Body-side half of a drone arm's folding joint; 400 a year. x = 0 is the joint face, outward positive; y is level, z up, from the arm's axis.

- Arm tube: 50 mm, bonded, ends at x = -26. Two M5 set screws enter level at x = -86.
- Locking collar: M64 x 1.5 male thread, x = -39 to -28; bore 62.1 mm from x = -24 outward.
- Hinge: 8 x 40 mm pin, upright at y = 19, fixed in this part. The other half's lug, with its bushes, is 24 mm high and 9 mm in radius round the pin. It swings 130 degrees and must stop there.
- Cables: 28 mm passage at y = -9. The guide that they fold over turns with the other half's lug. Locked, it lies inside this part, 19 mm high and 20 mm in radius round the pin.
- Catch leaf: 7.8 mm wide, M4 screw at x = -86, seat at z = -32.9.

Locked, the joint carries 320 N m from lift. Unlocked, the pin holds the arm's weight. Outdoor use.

Most of this part is round, so it is turned from 6061-T6 bar, and the hinge end is then milled.

The tube's seat is bored 50.3 mm, which leaves a bond line, and is 75 mm long to spread the 320 N m. A 68 mm ring at its mouth gives the set screws almost 9 mm of thread. A shallow groove under the ring, 8 mm wide, seats the catch leaf and keeps it from turning.

In front of the thread the body is 62 mm, to fit the collar's bore. A slot 24.2 mm high and 21 mm deep, from the cable passage to the pin's side, takes the lug and the cable guide, whose 20 mm radius sets the depth and leaves 1 mm. The rest of the face carries the locked joint's pressure. Each fork ear is 7.9 mm thick and holds the pin in a 7.98 mm press fit.

The end beside the hinge is cut at a mitre, so that the two halves meet at 130 degrees. The cable passage has a 1.5 mm chamfer at the face.

CAD program (OpenSCAD, mm):

```openscad
// Inner socket.

$fn = 96;

TUBE_SEAT = 50.3;  // takes the tube's tolerance and a bond line
FOLD_ANGLE = 130;
PIN_Y = 19;
PIN_L = 40;
PIN_SEAT = 7.98;
PIN_CHAMFER = 0.4;
KNUCKLE_R = 9;
KNUCKLE_FLAT = 11;
KNUCKLE_FILLET = 5.5;
BUSH_WALL = 1;
LUG_H = 22;
FORK_SPOT = 20;
FORK_DEPTH = 21;
FORK_GAP = LUG_H + 2 * BUSH_WALL + 0.2;
FORK_H = PIN_L;
SOCKET_D = 62;
CABLE_BORE = 28;
CABLE_Y = -9;
CABLE_CHAMFER = 1.5;
INNER_END = -101;
INNER_SEAT = -26;
INNER_SCREW = -86;  // its set screws lie level, where lift doesn't stress the tube
RING_D = 68;
RING_END = -72;
THREAD_D = 64;
THREAD_FROM = -39;
THREAD_TO = -28;
CATCH_W = 8;
CATCH_SEAT = 32.9;
eps = 0.01;

function polar(radius, angle) = radius * [cos(angle), sin(angle)];

function arc(centre, radius, from, to, steps) =
    [for (i = [0:steps]) centre + polar(radius, from + (to - from) * i / steps)];

// What is cut from the socket's end, seen along the pin, to leave the joint face, the knuckle and the mitre.
module hinge_waste() {
    pin = [0, PIN_Y];
    mitre = 90 + FOLD_ANGLE / 2;
    run = sqrt(pow(KNUCKLE_R + KNUCKLE_FILLET, 2) - pow(KNUCKLE_FILLET, 2));
    root = mitre - atan2(KNUCKLE_FILLET, run);
    flat = -asin((PIN_Y - KNUCKLE_FLAT) / KNUCKLE_R);
    fillet = pin + polar(KNUCKLE_R + KNUCKLE_FILLET, root);
    fillet_from = root + 180;
    fillet_to = mitre + 90;
    fillet_step = (fillet_to - fillet_from) / 24;
    polygon(concat(
        arc(pin, KNUCKLE_R, flat, root, 96),
        arc(fillet, KNUCKLE_FILLET, fillet_from + fillet_step, fillet_to, 23),
        [pin + polar(40, mitre), [20, 40], [20, -40], [0, -40], [0, KNUCKLE_FLAT]]
    ));
}

INNER_OUTSIDE = [  // [x, radius], from the tube's end
    [INNER_END, SOCKET_D / 2], [INNER_END + 4, RING_D / 2],
    [RING_END - 4, RING_D / 2], [RING_END, SOCKET_D / 2],
    [THREAD_FROM - 1, SOCKET_D / 2], [THREAD_FROM, THREAD_D / 2],
    [THREAD_TO - 1.5, THREAD_D / 2], [THREAD_TO, SOCKET_D / 2],
    [KNUCKLE_R + 0.5, SOCKET_D / 2],
];

// The socket's seat for its tube as [x, radius], from the bottom to the mouth.
INNER_INSIDE = [
    [INNER_SEAT, TUBE_SEAT / 2],
    [INNER_END + 0.5, TUBE_SEAT / 2],
    [INNER_END, TUBE_SEAT / 2 + 0.5],
];

module turned_body() {
    profile = concat(INNER_OUTSIDE, [[KNUCKLE_R + 0.5, 0], [INNER_SEAT, 0]], INNER_INSIDE);
    rotate([0, 90, 0])
        rotate_extrude($fn = 192)
            polygon([for (p = profile) [p[1], p[0]]]);
}

// The turned body with the hinge's outline and the cable bore, which lies away from the pin.
module socket_blank() {
    difference() {
        turned_body();
        linear_extrude(2 * RING_D, center = true)
            hinge_waste();
        translate([0, CABLE_Y, 0])
            rotate([0, 90, 0])
                cylinder(r = CABLE_BORE / 2, h = 2 * abs(INNER_SEAT) + 2, center = true);
    }
}

difference() {
    socket_blank();

    // cable bore's chamfer
    translate([-CABLE_CHAMFER, CABLE_Y, 0])
        rotate([0, 90, 0])
            cylinder(r1 = CABLE_BORE / 2, r2 = CABLE_BORE / 2 + CABLE_CHAMFER + eps, h = CABLE_CHAMFER + eps);

    // fork
    translate([-FORK_DEPTH, CABLE_Y, -FORK_GAP / 2])
        cube([RING_D, RING_D, FORK_GAP]);

    // pin faces and their chamfers
    for (side = [0, 1])
        mirror([0, 0, side])
            translate([0, PIN_Y, FORK_H / 2]) {
                cylinder(r = FORK_SPOT / 2, h = RING_D);
                translate([0, 0, -1 - PIN_CHAMFER])
                    cylinder(r1 = PIN_SEAT / 2 - 1, r2 = PIN_SEAT / 2 + PIN_CHAMFER + eps, h = 1 + PIN_CHAMFER + eps);
            }

    // pin seat
    translate([0, PIN_Y, 0])
        cylinder(r = PIN_SEAT / 2, h = RING_D, center = true);

    // set screws and catch
    translate([INNER_SCREW, 0, 0]) {
        rotate([90, 0, 0])
            cylinder(r = 5 / 2, h = RING_D + 2, center = true);
        translate([0, 0, -RING_D])
            cylinder(r = 4 / 2, h = RING_D);
        translate([0, 0, -CATCH_SEAT - 1])
            cube([2 * (INNER_SCREW - INNER_END), CATCH_W, 2], center = true);
    }
}
```
